The guard over our machine has four uprights, 50 mm square. You have the rail that joins a front upright to a rear one at the top.

The uprights' facing sides are 900 mm apart. Measure from the rail's middle. Corner brackets sit under both ends, each with an M6 screw 24 mm from the upright. A plastic side panel hangs on the outer face by M5 screws at ±250 mm, halfway up the rail. Cable clips stick to the inner face. The rail should be flush with the uprights on top, inside and outside.

Fitters put the frame together on the finished machine and need to shift brackets and panels by a few millimetres. The nuts we stock are hammer nuts for 8 mm slots, 16 mm long.

Allow 150 N at mid span, for the panel and somebody leaning. It is an indoor hall, wiped wet. We need 120 a year.

Slotted aluminium profile suits this best: the stock nuts go in anywhere along it, so brackets and panel can shift and nothing has to be drilled. The only work is two square saw cuts, 900 mm apart.

To lie flush with the uprights it is 50 mm square. Each face has one slot down its middle with an 8.2 mm mouth. Behind the 2.1 mm lips the slot is 17 mm wide, enough for a 16 mm nut to turn.

Stiffness is ample. The upper and lower faces alone, each 41.8 by 2.1 mm of metal about 24 mm from the middle, give some 96,000 mm⁴ once the rounded corners are taken off. With 150 N at mid span the rail sags 150 × 900³ / (48 × 69,000 × 96,000) = 0.34 mm.

6063-T6 is the usual alloy for such sections and needs no paint indoors. The inside is hollow between thin webs, which saves weight high on the machine.

The part in CadQuery (millimetres):

```python
"""Short roof rail."""

import cadquery as cq

DEPTH = 1000
SLOT_W, SLOT_LIP, SLOT_ROOM, SLOT_SIDE, SLOT_DEEP, SLOT_FLOOR = 8.2, 2.1, 17, 6.5, 9.5, 11
PROFILE_WALL, CORE_HOLE = 1.6, 6.8
PROFILE = 50
OPEN_Y = DEPTH / 2 - PROFILE


def bar(w, h, length):
    """Rectangular bar along x."""
    return cq.Workplane("YZ").rect(w, h).extrude(length / 2, both=True)


def rod(d, length):
    """Round bar along x."""
    return cq.Workplane("YZ").circle(d / 2).extrude(length / 2, both=True)


def t_slots(body, size, length, wall=0):
    """Takes a T-slot out of each of the four long faces of the body."""
    half = [(0, SLOT_W / 2), (-SLOT_LIP, SLOT_W / 2), (-SLOT_LIP, SLOT_ROOM / 2), (-SLOT_SIDE, SLOT_ROOM / 2), (-SLOT_DEEP, SLOT_FLOOR / 2)]
    if wall:
        half = [(0, SLOT_ROOM / 2 + wall), (-SLOT_SIDE - 0.4 * wall, SLOT_ROOM / 2 + wall), (-SLOT_DEEP - wall, SLOT_FLOOR / 2 + 0.4 * wall)]
    points = half + [(x, -y) for x, y in half[::-1]]
    slot = (
        cq.Workplane("YZ", origin=(0, size / 2, 0))
        .polyline(points)
        .close()
        .extrude(length / 2, both=True)
    )
    for angle in (0, 90, 180, 270):
        body = body.cut(slot.rotate((0, 0, 0), (1, 0, 0), angle))
    return body


def slotted_profile(size, length):
    """Square slotted aluminium profile along x: a slot on every face, and hollow between them."""
    inside = size - 2 * SLOT_LIP
    voids = t_slots(bar(inside, inside, length).edges("|X").fillet(1), size, length, PROFILE_WALL)
    voids = (
        voids.cut(rod(12, length))
        .cut(bar(PROFILE_WALL, size, length))
        .cut(bar(size, PROFILE_WALL, length))
    )
    section = t_slots(bar(size, size, length).edges("|X").fillet(3), size, length)
    return section.cut(rod(CORE_HOLE, length)).cut(voids)


length = 2 * OPEN_Y

result = slotted_profile(PROFILE, length)
```
